- Drives the final gear of a robot's track from a planetary gearbox.
- Mating gear: module 2.5, 50 teeth, 20 degrees, 25 mm wide, hardened; centres 101.25 mm apart.
- Gearbox output flange: 63 mm across, with a recess 31.5 mm in diameter and 6 mm deep, and eight M6 threads on a 50 mm circle.
- Torque: 180 N m at the peak, in both directions, at up to 97 rpm.
- Runs in grease in a closed case, in a bore of 90 mm.
- Four needed a year.

The centre distance settles the tooth count: 2 × 101.25 / 2.5 − 50 = 31. As 31 and 50 share no factor, every tooth meets every other and wear spreads evenly.

The peak torque puts 180 / 0.03875 = 4.6 kN on a tooth. Over 25 mm of width that bends its root with about 4,650 / (25 × 2.5 × 0.36) = 207 MPa. I take 42CrMo4 with hardened teeth, hobbed on a turned blank.

There is no shaft to key to, so the pinion bolts flat to the flange. A ground spigot of 31.48 mm, 5 mm long, centres it. Eight M6 screws at about 13 kN each hold 8 × 13 × 0.15 × 25 = 390 N m by friction, twice what is needed. Their holes leave 7 mm of steel under the tooth roots, and the heads stay inside the root circle. A 20 mm bore goes right through. Over the tips it measures 82.5 mm, so it passes through the case's bore.

The part in CadQuery (millimetres):

```python
"""Pinion. Centred by its spigot, and screwed to the gearbox's output flange."""

import math
import cadquery as cq

CLEAR = {2.5: 2.9, 3: 3.4, 4: 4.5, 5: 5.5, 6: 6.6, 8: 9, 10: 11}
MODULE = 2.5
PINION_Z = 31
GEAR_W = 25
BACKLASH = 0.15
PINION_BORE = 20
OUTPUT_PCD = 50
OUTPUT_PILOT = (31.5, 5)


def gear_outline(teeth):
    """Involute teeth of 20 degrees, the first on +x."""
    pitch, angle = MODULE * teeth / 2, math.radians(20)
    base, tip, root = pitch * math.cos(angle), pitch + MODULE, pitch - 1.25 * MODULE

    def flank(r, way, middle):
        roll = math.acos(min(base / r, 1))
        a = middle + way * ((math.pi * MODULE / 2 - BACKLASH) / (2 * pitch) + math.tan(angle) - angle - math.tan(roll) + roll)
        return (r * math.cos(a), r * math.sin(a))

    radii = [root + (tip - root) * k / 6 for k in range(7)]
    outline = cq.Workplane("XY").moveTo(*flank(root, -1, 0))
    for k in range(teeth):
        middle = 2 * math.pi * k / teeth
        rise, fall = [flank(r, -1, middle) for r in radii], [flank(r, 1, middle) for r in radii[::-1]]
        outline = (
            outline.spline(rise[1:], includeCurrent=True)
            .lineTo(*fall[0])
            .spline(fall[1:], includeCurrent=True)
            .lineTo(*flank(root, -1, middle + 2 * math.pi / teeth))
        )
    return outline.close()


PINION_SPIGOT = OUTPUT_PILOT[0] - 0.02

end = -OUTPUT_PILOT[1]
spigot = cq.Workplane("XY").circle(PINION_SPIGOT / 2).extrude(end).faces("<Z").chamfer(0.5)

pinion = (
    gear_outline(PINION_Z)
    .extrude(GEAR_W)
    .union(spigot)
    .faces(">Z")
    .workplane(origin=(0, 0, GEAR_W))
    .hole(PINION_BORE)
    .polarArray(OUTPUT_PCD / 2, 0, 360, 8)
    .hole(CLEAR[6])
)

result = pinion
```
